- Outer wall of a motor's turning drum. It also closes the magnetic circuit behind the magnets.
- Heights from its lower end.
- Cap: an aluminium spigot, 57.05 ± 0.01 mm in diameter, fills the bore from 15.0 to 19.5. In its lower edge, 28 notches, 5.1 wide and 0.8 deep, take the magnets' upper ends. The cap's rim, 60 mm across, rests on the upper end at 19.5.
- Magnets: 28 arcs, 5 wide and nominally 1.5 thick, with outer faces at radius 28.475, from 2.8 to 15.8. Each drives about 1 T across its face, with poles alternating.
- Below: a fixed housing, 60 mm across, whose rim lies 0.5 under the lower end.
- Torque to the cap: 1.2 N·m peak; up to 530 rpm.
- The whole joint may be 66 mm across. Dry rooms, handled by users.
- Quantity: 1,500 a year.

The magnets need iron behind them, so the drum's wall is S355 steel and does both jobs. Half of each magnet's flux runs round through the wall: 1 T x 2.5 mm / 1.5 mm = 1.7 T. That is close to saturation, so 1.5 mm is as thin as I want it, and the outside comes to 60 mm, flush with cap and housing.

I turn it from drawn tube, which wastes far less than bar. Bore and outside are cut in one chucking, so the outside runs true to the bore. The magnets run true because they sit in the same bore that centres the ring on the spigot.

The bore is 57 H6. On the 57.05 spigot it is 0.02 to 0.06 mm tight. Peak torque asks only 1.2/0.0285 = 42 N at that radius, so the press needs no key. Both ends of the bore have 0.3 mm chamfers as lead-ins.

The lower outer edge has a 0.5 mm chamfer at the running gap, the upper one 0.2. The outside is coated black against rust; the bore is masked to keep its fit.

The model, in FreeCAD:

```python
"""Rotor ring."""

import FreeCAD as App
import Part
from FreeCAD import Vector

BODY_D = 60
HEIGHT = 35.5
BASE_H = 13.5
RUN_GAP = 0.5
RIM_H = 2
EDGE = 0.3  # lead-ins at both ends of the bore
GAP_EDGE = 0.5  # both sides of the running gap
SEAM_EDGE = 0.2
RING_BORE = 57
RING_Z = BASE_H + RUN_GAP
RING_H = HEIGHT - RIM_H - RING_Z


def half_section(*points):
    """The face of a turned piece in the XZ plane, from points (radius, z)."""
    corners = [Vector(r, 0, z) for r, z in points]
    return Part.Face(Part.makePolygon(corners + corners[:1]))


bore_r = RING_BORE / 2
body_r = BODY_D / 2

ring = half_section(
    (bore_r + EDGE, 0),
    (body_r - GAP_EDGE, 0),
    (body_r, GAP_EDGE),
    (body_r, RING_H - SEAM_EDGE),
    (body_r - SEAM_EDGE, RING_H),
    (bore_r + EDGE, RING_H),
    (bore_r, RING_H - EDGE),
    (bore_r, EDGE),
).revolve(Vector(0, 0, 0), Vector(0, 0, 1), 360)

result = ring
Part.show(result)
```
